This piece sits on the motor shaft of a wheel drive in a small robot vacuum and turns the first gear. The shaft is 2 mm, knurled, and ends 9 mm from the motor's front face, our datum; a bearing boss takes up the first 1.6 mm. About 14 mm ahead of the face is free.

The gear is nylon: 30 straight teeth, module 0.5, 20 degree flanks, 16 mm over the tips. Its axis crosses the shaft's at right angles, 10.5 mm away and 9 mm ahead of the face. It swells by up to 0.05 mm in damp, and the load lifts it toward the shaft by 0.1.

One turn of the motor must move one tooth, and the gear must never drive the motor backward. Speed is 7,000 rpm; at stall the gear pushes along the shaft with 3.5 N. We need 200,000 a year.

One tooth a turn means a single-start worm with a lead of 1.57 mm. The centre distance leaves a 6 mm pitch diameter, so the lead angle is 4.8 degrees. Friction holds that without a brake.

Acetal runs well against nylon and can be moulded with the thread finished. The mould splits along the axis.

The thread is 0.16 mm thinner than half the lead, and its root is 4.5 mm across. That leaves 0.25 over the gear's tips, of which lift and swelling take 0.15. Both ends have a 1 mm chamfer, so the thread runs out without a feather edge.

The worm is 10.5 mm long and starts 2.1 from the motor, clear of its boss. Its 1.98 mm bore is blind and stops on the shaft's end, which sets the position in assembly. The fit is light, as the knurl carries the torque. A pocket in the far end keeps the wall even.

CAD program (build123d, mm):

```python
"""Worm. One right-hand start; z = 0 is the end toward the motor. Its blind bore stops on the shaft's end."""

import math
from build123d import *

DRAFT, RIB_DRAFT = 1, 0.5
MODULE, WORM_D, WORM_L, WORM_CHAMFER = 0.5, 6, 10.5, 1
WORM_THINNER, WORM_DEDENDUM = 0.16, 1.5 * MODULE  # room in the thread for the wheel's straight teeth, as they swell and as the load lifts the wheel on its pin
WORM_GAP = 2.1
MOTOR_SHAFT_D = 2
MOTOR_SHAFT_L = 9
MOTOR_GRIP_D = 1.98
UP = (Align.CENTER, Align.CENTER, Align.MIN)
CUT = Mode.SUBTRACT


def tan(degrees):
    return math.tan(math.radians(degrees))


def outline(corners, plane=Plane.XY):
    """A sketch through corners (u, v); a third number rounds that corner."""
    with BuildSketch(plane) as sketch:
        Polygon(*[corner[:2] for corner in corners], align=None)
        for u, v, radius in (corner for corner in corners if len(corner) == 3):
            fillet(sketch.vertices().sort_by_distance((u, v, 0))[0], radius)
    return sketch.sketch


def turned(corners, arc=360):
    """A profile (r, z) revolved about z, evenly to both sides of +x."""
    with BuildPart() as body:
        revolve(outline(corners, Plane.XZ.rotated((0, 0, -arc / 2))), Axis.Z, arc)
    return body.part


def pin(d, z0, z1, at=(0, 0), draft=RIB_DRAFT):
    """A round boss or hole, d across at z0 and narrowing toward z1."""
    tip = d / 2 - abs(z1 - z0) * tan(draft)
    return turned([(0, z0), (d / 2, z0), (tip, z1), (0, z1)]).moved(Location((*at, 0)))


def bore(d, z0, z1, at=(0, 0), lead=0.3, draft=0):
    """A seat or small hole from z0 to z1, with a lead-in at z0."""
    way, end = 1 if z1 > z0 else -1, d / 2 - abs(z1 - z0) * tan(draft)
    return turned([(0, z0), (d / 2 + lead, z0), (d / 2, z0 + way * lead), (end, z1), (0, z1)]).moved(Location((*at, 0)))


def worm_cores():
    """The bore for the shaft, and a pocket in the far end that keeps the wall even."""
    depth = MOTOR_SHAFT_L - WORM_GAP
    return [bore(MOTOR_GRIP_D, 0, depth), pin(MOTOR_SHAFT_D, WORM_L, depth + 1.3, draft=DRAFT)]


lead, root, tip = math.pi * MODULE, WORM_D / 2 - WORM_DEDENDUM, WORM_D / 2 + 0.9 * MODULE
half = lambda r: (lead / 2 + WORM_THINNER) / 2 + (r - WORM_D / 2) * tan(20)
with BuildPart() as turn:
    with BuildLine() as path:
        Helix(lead, lead, WORM_D / 2)
    sweep(outline([(root, -half(root)), (tip + 0.1, -half(tip + 0.1)), (tip + 0.1, half(tip + 0.1)), (root, half(root))], Plane.XZ), path.wire(), is_frenet=True)
with BuildPart() as worm:
    with Locations(Rotation(0, 0, 45)):
        Cylinder(tip, WORM_L, align=UP)
    chamfer(worm.edges().filter_by(GeomType.CIRCLE), WORM_CHAMFER)  # the thread runs out without a feather edge
    for k in range(-1, math.ceil(WORM_L / lead) + 1):
        with Locations((0, 0, k * lead)):
            add(turn.part, mode=CUT)
    add(worm_cores(), mode=CUT)

result = worm.part
```
